- Joins a servo motor to the reducer of a robot's tool axis, and closes the reducer's grease space.
- Datum: the reducer's rear face, z toward the motor.
- Reducer: a 133 mm body with an O-ring near its rear. Its mounting rim begins at z = -14, with sixteen M6 screws on a 146 mm circle that go on into the wrist's floor.
- Motor: face at z = 22, frame 130 mm, spigot 110 mm, four M8 screws on a 145 mm circle, mass about 8 kg.
- A pinion hub of 35 mm turns in the centre and takes a 35 x 50 x 7 seal.
- Motor torque: 23 N m peak.
- Grease is pumped in at the far end and must come out here, toward the rear.
- The housing is 200 mm wide inside, but two ledges that reach to z = -8 leave a round opening of 174 mm, through which the part goes in with the reducer. 120 a year.

Motor, seal and reducer must share one axis, so the part is turned from C45 with its bores true to each other. It is 168 mm across and 36 mm long.

On the reducer's side a 133 mm cup fits over the body and gives the O-ring its wall. Its floor stands 3 mm off the rear face, which leaves grease a way out. On the motor's side, a recess of 110 x 6 mm takes the spigot, and a 50 mm seat behind it holds the seal.

The two bolt circles nearly coincide. The sixteen M6 holes therefore start at 11.25° and the motor's M8 threads at 45°, which leaves nearly 5 mm between a counterbore and a thread. Sunk M6 heads let the motor lie flat.

The grease outlet is a radial M10 hole that breaks into the cup. Torque is too small to set any size.

CAD program (CadQuery, mm):

```python
"""Tool adapter. The reducer's rear face lies on z = 0, but z runs the other way from the brief's: the motor lies toward -z."""

import math
import cadquery as cq

SMALL_MOTOR = dict(frame=130, pilot=110, circle=145, screw=8, flange=12, stator=112, brake=35, encoder=38, shaft=22, out=50, key=(6, 6, 36), end=5)
TOOL_GEAR = dict(ratio=81, flange=159, pilot=133, carrier=122, seat=38, rim=14, length=66, circle=146, screws=16, screw=6, nose=50, rear=60)
TOOL_ADAPTER_D, TOOL_ADAPTER_T, TOOL_PLUG_DEPTH = 168, 22, 2.5
PITCH = {3: 0.5, 4: 0.7, 5: 0.8, 6: 1, 8: 1.25, 10: 1.5, 12: 1.75, 16: 2, 20: 2.5}
CORE = {3: 2.5, 4: 3.3, 5: 4.2, 6: 5, 8: 6.8, 10: 8.5, 12: 10.2, 16: 14, 20: 17.5}
CLEAR = {3: 3.4, 4: 4.5, 5: 5.5, 6: 6.6, 8: 9, 10: 11, 12: 13.5, 16: 17.5, 20: 22}
COUNTERBORE = {6: 11, 8: 15, 10: 18, 12: 20, 16: 26}


def polar(r, angle):
    return r * math.cos(math.radians(angle)), r * math.sin(math.radians(angle))


def ring(d, count, start=0):
    return [polar(d / 2, start + 360 * k / count) for k in range(count)]


def section(*points, edge=0.5):
    """Half a turned section from its (diameter, z) corners; edges that stand out are chamfered."""
    spots, outline = [cq.Vector(d / 2, z) for d, z in points], []
    turn = sum(a.cross(b).z for a, b in zip(spots, spots[1:] + spots[:1]))
    for a, b, c in zip(spots[-1:] + spots[:-1], spots, spots[1:] + spots[:1]):
        into, out = (b - a).normalized(), (c - b).normalized()
        square = into.cross(out).z * math.copysign(1, turn) > 0.99 and b.x > 0 and min((b - a).Length, (c - b).Length) > 2.1 * edge > 0
        outline += [b - into * edge, b + out * edge] if square else [b]
    return cq.Workplane("XZ").polyline([(p.x, p.y) for p in outline]).close()


def case_screws(gear):
    return ring(gear["circle"], gear["screws"], 180 / gear["screws"])


def motor_screws(motor):
    return ring(motor["circle"], 4, 45)


cup, pilot, t = TOOL_GEAR["length"] - TOOL_GEAR["seat"] - TOOL_GEAR["rim"], SMALL_MOTOR["pilot"], TOOL_ADAPTER_T

adapter = section(
    (TOOL_GEAR["pilot"], cup), (TOOL_ADAPTER_D, cup), (TOOL_ADAPTER_D, -t), (pilot, -t), (pilot, 6 - t),
    (50, 6 - t), (50, 14 - t), (42, 14 - t), (42, -3), (TOOL_GEAR["pilot"], -3),
).revolve(360, (0, 0, 0), (0, 1, 0))

# Clearance holes with a counterbore for a socket screw's head, and blind threads drilled three pitches deeper
adapter = (
    adapter.faces("<Z").workplane(origin=(0, 0, -t))
    .pushPoints(case_screws(TOOL_GEAR)).cboreHole(CLEAR[6], COUNTERBORE[6], 6 + 1)
    .pushPoints(motor_screws(SMALL_MOTOR)).hole(8, 16)
    .pushPoints(motor_screws(SMALL_MOTOR)).hole(CORE[8], 16 + 3 * PITCH[8])
)

# grease comes out here, toward the rear, when it is pumped in at the reducer's far end
plug = (
    cq.Workplane("XY", origin=(0, TOOL_ADAPTER_D / 2, -TOOL_PLUG_DEPTH))
    .polyline([
        (0, 0), (10 / 2, 0), (10 / 2, -14), (CORE[10] / 2, -14), (CORE[10] / 2, -21),
        (0, -21 - 2.5),  # the drill's point
    ])
    .close()
    .revolve(360, (0, 0, 0), (0, 1, 0))
)

result = adapter.cut(plug)
```
